Once a stator slot is wound, something must close its mouth so that no wire can work out into the 0.3 mm air gap, at winding temperatures up to 135 °C. The mouth is 2.2 mm wide, and the tooth tips behind it slope out to a slot 3.6 mm wide at radius 36.3 mm, whose flanks open at 10° and carry 0.28 mm of paper and play on each side. The paper is 186 mm long, 13 loose wires, 1.22 mm over the enamel, lie between the part and a separator at radius 44.4 mm, and the part is pushed in from one end, between the paper and in an alternating field; 108,000 are used each year.

Metal is out: steel would bridge the slot magnetically, and any conductor would heat in the alternating field. Pultruded glass fibre stays stiff when hot, and its fibres run along the strip, which helps when it is pushed through 186 mm of slot.

The section is constant, so the wedge is simply sawn from bevelled strip. It is 1.3 mm thick, and widens from 3.0 mm at the mouth to 3.2 mm, following the papered flanks. The narrow face overlaps the 2.2 mm mouth by 0.4 mm on each side, so the tooth tips hold it back.

Its outer face lies at radius 37.35 mm, which leaves 27 mm² up to the separator. The squares of the 13 wires take 19.3 mm² of that, or 71 %, so loose wires lie against the wedge, and its sawn end, drawn sharp, can scrape their enamel on its way in. Before it is made, the outer edge at both ends must get a 0.5 mm chamfer, and the wires must be pressed down ahead of the wedge as it goes in. It is as long as the paper, and covers the wires where they leave the core.

CAD program (build123d, mm):

```python
"""Slot wedge."""

from math import cos, radians, tan
from build123d import *

SHEET_T = 0.5
SHEETS = 360
CORE_L = SHEETS * SHEET_T
SLOTS = 36
TOOTH_W = 2.75
SHOULDER_R = 36.3
SLOT_PITCH = 360 / SLOTS
LINER_T, LINER_PLAY, LINER_CUFF, WEDGE_T = 0.25, 0.03, 3, 1.3  # varnish fills the play
LINING = LINER_T + LINER_PLAY


def slope(angle):
    return tan(radians(angle))


SLOT_LEAN = SLOT_PITCH / 2


def slot_half(r):
    """Half the width of a stator slot at r along its middle."""
    return r * slope(SLOT_LEAN) - TOOTH_W / 2 / cos(radians(SLOT_LEAN))


LINER_L = CORE_L + 2 * LINER_CUFF


def wedge_outline():
    """The wedge lies between the liner's legs, behind the tooth tips."""
    foot = SHOULDER_R - 0.25
    side = [(r, slot_half(r) - LINING / cos(radians(SLOT_LEAN))) for r in (foot, foot + WEDGE_T)]
    return [*[(x, -y) for x, y in side], *reversed(side)]


with BuildPart() as wedge:
    with BuildSketch():
        Polygon(*wedge_outline(), align=None)
    extrude(amount=LINER_L)

result = wedge.part
```
